Side rails keep walls and door frames off a robot's tyres. Each rail stands on steel tube struts, and each strut needs a foot on the hull's side.

Heights are from the strut's axis:
- The strut is a 15 mm steel tube, square to the hull's side.
- The hull's side is flat up to 44 mm below the axis, where it bends inward. Above the bend lies the edge of the screwed-on deck, flush with the side; it ends 31 mm below the axis. The flat side has two M5 threads, 59 and 91 mm below the axis.
- A door's edge lies 104 mm below the axis.
- A tyre turns 14 mm off the hull's side, with mud on it.
- A scrape along a wall presses the strut inward with up to 400 N.
- The rail must come off for repair.

Make 100 a year.

The strut sits above the hull's edge, so the foot is an upright plate that reaches past that edge. The deck may sit a little inward, so I count on the flat side alone. The push of 400 N acts 44 mm above it: 17.6 Nm. A section of 40 × 5 mm then sees 106 MPa, which S355 steel carries easily, and steel can be welded to the strut.

The plate is laser-cut, 113 mm tall. It ends 101 mm below the axis, 3 mm clear of the door. Its upper corners have a radius of 12 mm and its lower ones 4.

With 5 mm of plate on the hull, 9 mm remain to the tyre. I don't want screw heads in that gap, so both holes are countersunk to 11.4 mm for flat M5 heads. The laser can't cut the countersinks, so they are drilled afterwards.

CAD program (OpenSCAD, mm):

```openscad
/*
Rail foot, as it stands on the robot: z is up from the ground, and the strut's axis lies at y = 0, z = 331 (RAIL_Z).
x points outward from the robot's middle, and the hull's side lies at x = 208.
*/

$fn = 96;

CLEAR_M5 = 5.5;
COUNTERSINK_M5 = 11.4;
HULL_X = 208;
STEP_Z = 340;
RAIL_D = 18;
RAIL_Z = STEP_Z - RAIL_D / 2;
FOOT_SCREW_Z = [240, 272];
FOOT_W = 40;
FOOT_T = 5;

eps = 0.01;

low = FOOT_SCREW_Z[0] - 10;
high = RAIL_Z + 12;
low_r = 4;
high_r = 12;

module outline() {
    hull()
        for (s = [-1, 1]) {
            translate([s * (FOOT_W / 2 - low_r), low + low_r]) circle(low_r);
            translate([s * (FOOT_W / 2 - high_r), high - high_r]) circle(high_r);
        }
}

// A 90 degree countersunk hole, down from z = 0.
module countersink_hole(d, sink_d, depth) {
    sink = (sink_d - d) / 2;
    translate([0, 0, -depth - eps]) cylinder(d = d, h = depth + 2 * eps);
    translate([0, 0, -sink]) cylinder(r1 = d / 2, r2 = sink_d / 2 + eps, h = sink + eps);
}

module foot() {
    translate([HULL_X, 0, 0])
        rotate([90, 0, 90])
            difference() {
                linear_extrude(FOOT_T) outline();
                for (z = FOOT_SCREW_Z)
                    translate([0, z, FOOT_T])
                        countersink_hole(CLEAR_M5, COUNTERSINK_M5, FOOT_T);
            }
}

foot();
```
